A grinder's iron head is kept at 35 °C, and its users want the warm barrel marked by two dark bands that last as long as the machine, so that nobody rests gauges on it. The barrel is 170 mm high. Its front is a half round of 104 mm radius about the spindle axis, and from there flat sides run straight back. Other fittings leave it free from 0 to 35 mm and from 145 to 170 mm above its underside, as far as 55 mm behind the axis. There is no load beyond a knock or a cleaning rag. With two to a machine, 240 are needed a year.

Paint on the casting would wear at the height where hands and rags pass, so each mark is a separate steel band. DC01 rolls easily. The strip is laser-cut flat with its holes, rolled to a U, and then salt-bath nitrocarburised and oxidised black all over, edges included. Plain blackening is only about 1 µm thick, and rags would rub it off sooner than paint. The nitrocarburised layer is hard and at least 10 µm thick, and holds the black oxide in its pores, so the band stays dark for the machine's life. The bath comes after rolling, which would crack the layer.

The band is 19 mm high, which fits both free zones, so one piece serves both places. Its inside radius is the barrel's 104 mm, and its legs run 50 mm past the axis along the flat sides. There one M5 screw on each side, 40 mm behind the axis, draws it against the barrel; on the flat the screw head seats squarely.

At 3.04 mm thickness the band keeps its shape when knocked. The blank is about 3.14 x 105.5 + 2 x 50 = 431 mm long.

The part in CadQuery (millimetres):

```python
"""Heater band: a plain mark, which does not heat.

The origin is on the spindle axis at the band's own underside, which sits
3 mm (lower band) or 146 mm (upper band) above the barrel's; +Y is to the back.
"""

import cadquery as cq

BARREL_R = 104
BAND_H = 19
BAND_T = 3.04
BAND_LEG = 50
CLEARANCE = {2: 2.4, 3: 3.4, 4: 4.5, 5: 5.5, 6: 6.6, 8: 9, 10: 11, 12: 13.5, 16: 17.5}


def u_shape(r, back, zs):
    """Round in front, with straight sides to the back."""
    return (
        cq.Workplane("XY", origin=(0, 0, zs[0]))
        .moveTo(-r, 0)
        .threePointArc((0, -r), (r, 0))
        .lineTo(r, back)
        .lineTo(-r, back)
        .close()
        .extrude(zs[1] - zs[0])
    )


# Through holes for the M5 band screws, one in each leg
screw_holes = (
    cq.Workplane("YZ")
    .center(40, BAND_H / 2)
    .circle(CLEARANCE[5] / 2)
    .extrude(BARREL_R + BAND_T + 0.5, both=True)
)

# DC01, salt-bath nitrocarburised and oxidised black after rolling
result = (
    u_shape(BARREL_R + BAND_T, BAND_LEG, (0, BAND_H))
    .cut(u_shape(BARREL_R, BAND_LEG, (0, BAND_H)))
    .cut(screw_holes)
)
```
